This bracket closes a duct robot's rear and tows its cleaning trailer. Datum: its front face on the duct's axis; x rearward, z up.

- Frame: nuts on four M4 rods at y ±27, z ±46.8; 20 mm cable bore. A key must reach screws at y ±32.5, z 35.7.
- Hitch: 6 mm trunnions on the y axis at x 27, from y 17.5 to 26.5 on each side, held by M4 screws with 7.6 mm heads that go in from outside. The trailer's like fork, turned 90°, swings 38° every way and must be stopped there.
- Centring cup: a sprung flange of 38.5 mm radius, with a mouth of 29.2 mm radius, presses forward at x 27 with 64 N, and can slide back 24 mm. It should tip only at 2.4 N m, and then sweeps a radius of 46.4 mm.
- Two ball rollers, facing up: M6 studs at x 37.4, y ±28, seats at z 92.5.
- A 36 mm tube, 80 long, braces their supports at x 29.4, z 64.5.

The tether may pull 750 N through the hitch. Ten a year.

Ten pieces a year with features on every side: sintered PA12, with the hitch's eyes reamed in line.

A 6 mm plate bears on the four rods' nuts. Two ears, 8.4 mm thick, reach back to the trunnions. At 750 N each eye bears 375 / (6 × 8.4) = 7.4 MPa; the plate, with 187 N on each rod, bends at about 27 MPa beside the lower ones. The ears' tips are coned, so at 38° they land along a line on the other fork's face when it swings up, down or sideways. Ears rounded to only 9.5 mm about their eyes would miss on the diagonals: they would land only at about 43°, up to 5° too far. The cup doesn't stop the swing either: from 38.9° (37.5 × cos 38.9° = 29.2) the rim slips off the flange into the cup's mouth, with the cup only 23.5 mm back, and can hook there. So the ears are rounded to 17 mm, which carries the cone out toward the diagonals, and trimmed to 27.5 mm from the duct's axis, to enter the cup. The other fork's ears begin 17.8 mm from the middle, and so pass them by 0.8 mm. The trailer's designer is asked to give that fork the same ears: then a swing any way ends between 38.0° and 38.1°. With narrow ears there, the diagonals would still reach almost 40°. As the rim then bears on only the flange's inmost 0.35 mm (37.5 × cos 38° = 29.55), the trailer's designer is also asked to draw the cup's mouth in to a radius of 28.4 mm, with notches to pass the trunnions' screw heads; the forks reach 28.0 mm.

Between plate and hitch stands a round rim for the cup. Its radius decides when the cup tips: 64 N × 37.5 mm is 2.4 N m. The rim is notched at both sides for the trunnions' screws, and the cheeks are cut back to a radius of 47 mm so that the cup can tip.

Two cheeks rise at the sides to carry the balls on heat-set M6 inserts. They are tall and only 6 mm thick, so the tube is bonded through collars in both. Two 6.5 mm holes let the key through.

CAD program (CadQuery, mm):

```python
"""Rear carrier. Here x runs forward from the robot's middle, so that the front face lies at x = -93.62."""

from math import acos, atan2, cos, degrees, hypot, radians, sin
import cadquery as cq

CLEAR = {2: 2.4, 2.2: 2.6, 2.5: 2.9, 3: 3.4, 4: 4.5, 6: 6.6}
STUD_INSERT_D = 8
SLIP = 0.2  # a side, round the tube
LEAD_IN = 0.4
SHOULDER_X = (-87, -41)
SHOULDER_SCREWS = [(y, z) for z in (46, 71.5) for y in (-14.7, 14.7)]
BALL_STUD_L = 9.5
BALL_BOSS_D = 14
END_PLATE_X = -SHOULDER_X[0]
PLATE_T = 3.42
END_FACE_X = END_PLATE_X + PLATE_T
PLATE_BORE = 20
ROD_R = 54
NUT_H = 3.2
FOOT_X, FOOT_T = END_FACE_X + NUT_H, 6  # the printed feet sit on the plates' nuts, so that the frame is clamped metal to metal
HITCH_STOP, HITCH_RANGE = 21, 38  # an elbow of 1.5 bores bends it 35.5 degrees
HITCH_X = -FOOT_X - FOOT_T - HITCH_STOP
TRUNNION_D = 6
EAR, EAR_R, EAR_REACH, EAR_ROOT, EYE_D = (17.8, 26.2), 17, 27.5, 9.8, TRUNNION_D + 0.1  # broad enough to stop diagonal swings, and trimmed to enter the cup
SEAT_R, SEAT_WALL, SEAT_NOTCH, SEAT_ROOM_R = 37.5, 2.4, 7, 47  # the rim on which the cup tips, and the room that its flange takes then
HANDLE = (-123, 64.5)
HANDLE_D = 36
HANDLE_COLLAR_Y = 32.5
CARRIER_CHEEK_Y = (36, 42)
PLUG_HEAD_T = 2
HANDLE_Y = (PLUG_HEAD_T - CARRIER_CHEEK_Y[1], CARRIER_CHEEK_Y[1] - PLUG_HEAD_T)  # it goes in through one cheek, and is bonded and plugged
REAR_BALLS, REAR_SEAT_Z = [(-131, side * 28) for side in (-1, 1)], 92.5
NECK_L = 65


def polar(r, angle, centre=(0, 0)):
    return centre[0] + r * cos(radians(angle)), centre[1] + r * sin(radians(angle))


def lobe(workplane, centre, r, *points):
    """A round end, joined by tangents to corners that run counter-clockwise."""
    def touch(point, side):
        dx, dy = point[0] - centre[0], point[1] - centre[1]
        return degrees(atan2(dy, dx) + side * acos(r / hypot(dx, dy)))
    first, last = touch(points[0], -1), touch(points[-1], 1)
    return (
        workplane.polyline([polar(r, first, centre), *points, polar(r, last, centre)])
        .threePointArc(polar(r, (first + last) / 2 + 180, centre), polar(r, first, centre))
        .close()
    )


def seat(mouth, inward, depth, d):
    """A bore with a lead-in at the mouth."""
    mouth, inward = cq.Vector(*mouth), cq.Vector(*inward)
    bore = cq.Solid.makeCylinder(d / 2, depth, mouth, inward)
    lead_in = cq.Solid.makeCone(d / 2 + LEAD_IN, d / 2, LEAD_IN, mouth, inward)
    return cq.Workplane(obj=bore).union(cq.Workplane(obj=lead_in))


CARRIER_RODS = (60, 120, 240, 300)


def hitch_ears():
    """Two ears on the Y axis, rooted at +x. Their broad tips are coned; with the like ears of the other fork they end a swing any way."""
    reach = cq.Workplane("YZ").circle(EAR_REACH).extrude(HITCH_STOP, both=True)
    swing = radians(HITCH_RANGE)
    tip = (
        cq.Workplane(cq.Plane(origin=(0, 0, 0), xDir=(cos(swing), -sin(swing), 0), normal=(0, 0, 1)))
        .moveTo(-HITCH_STOP - 5, EAR[1] / 2)
        .rect(10, EAR[1])
        .revolve(360, (0, 0, 0), (cos(swing), sin(swing), 0))
    )
    return (
        lobe(cq.Workplane("XZ", origin=(0, EAR[1], 0)), (0, 0), EAR_R, (HITCH_STOP, -EAR_ROOT), (HITCH_STOP, EAR_ROOT))
        .extrude(EAR[1] - EAR[0])
        .cut(seat((0, EAR[1], 0), (0, -1, 0), EAR[1] - EAR[0], EYE_D))
        .intersect(reach)
        .cut(tip)
        .mirror("XZ", union=True)
    )


x0, x1, (y0, y1), (ball_x, ball_y) = -FOOT_X - FOOT_T, -FOOT_X, CARRIER_CHEEK_Y, REAR_BALLS[1]
top, heel, collar_r, boss_z, (key_y, key_r) = 58, -22, HANDLE_D / 2 + 3.5, REAR_SEAT_Z - BALL_STUD_L, SHOULDER_SCREWS[0]
half = [(19, -30), (19, -54), (34, -54), (34, -40), (y1, heel), (y1, top), (20, top), (17, 30)]
key_way_d = 6.5  # leaves the shoulders' screws in reach
key_way = polar(key_y, -60, polar(key_r, 30))

plate = (
    cq.Workplane("YZ", origin=(x0, 0, 0))
    .polyline(half + [(-y, z) for y, z in reversed(half)])
    .close()
    .extrude(FOOT_T)
    .edges("|X")
    .fillet(3)
)
cheeks = (
    lobe(cq.Workplane("XZ", origin=(0, y1, 0)), HANDLE, collar_r, (x0, 2), (x1, 2), (x1, top - 3))
    .extrude(y1 - y0)
    .mirror("XZ", union=True)
)
seat_room = cq.Workplane("YZ", origin=(HITCH_X - NECK_L, 0, 0)).circle(SEAT_ROOM_R).extrude(NECK_L + SEAT_NOTCH)
carrier = plate.union(cheeks).cut(seat_room)

rim = cq.Workplane("YZ", origin=(HITCH_X, 0, 0))
notches = (
    cq.Workplane("XZ")
    .center(HITCH_X + SEAT_NOTCH / 2, 0)
    .slot2D(3 * SEAT_NOTCH, 2 * SEAT_NOTCH)
    .extrude(SEAT_R, both=True)
)  # for the trunnions' screws
carrier = (
    carrier.union(rim.circle(SEAT_R).extrude(x1 - HITCH_X))
    .cut(rim.circle(SEAT_R - SEAT_WALL).extrude(x0 - HITCH_X))
    .cut(notches)
    .union(hitch_ears().translate((HITCH_X, 0, 0)))
)

collars = (
    cq.Workplane("XZ", origin=(0, y0, 0))
    .moveTo(*HANDLE)
    .circle(collar_r)
    .extrude(y0 - HANDLE_COLLAR_Y)
    .mirror("XZ", union=True)
)
brackets = (
    cq.Workplane("YZ", origin=(ball_x - BALL_BOSS_D / 2, 0, 0))
    .polyline([
        (ball_y, boss_z), (HANDLE_COLLAR_Y, boss_z), (HANDLE_COLLAR_Y, 76), (y1, 76),
        (y1, 86), (y0, REAR_SEAT_Z), (ball_y, REAR_SEAT_Z),
    ])
    .close()
    .extrude(BALL_BOSS_D)
    .mirror("XZ", union=True)
)
carrier = (
    carrier.union(collars)
    .union(brackets)
    .cut(seat((HANDLE[0], y1, HANDLE[1]), (0, -1, 0), y1 - HANDLE_Y[0], HANDLE_D + 2 * SLIP))
)

balls = cq.Workplane("XY", origin=(0, 0, boss_z)).pushPoints(REAR_BALLS)
carrier = (
    carrier.union(balls.circle(BALL_BOSS_D / 2).extrude(BALL_STUD_L))
    .cut(balls.circle(STUD_INSERT_D / 2).extrude(BALL_STUD_L))
)

back = cq.Workplane("YZ", origin=(x0, 0, 0))
key_ways = back.pushPoints([(side * key_way[0], key_way[1]) for side in (-1, 1)]).circle(key_way_d / 2).extrude(FOOT_T)
rods = back.pushPoints([polar(ROD_R, angle) for angle in CARRIER_RODS]).circle(CLEAR[4] / 2).extrude(FOOT_T)
carrier = carrier.cut(key_ways).cut(seat((x0, 0, 0), (1, 0, 0), FOOT_T, PLATE_BORE)).cut(rods)

result = carrier
```
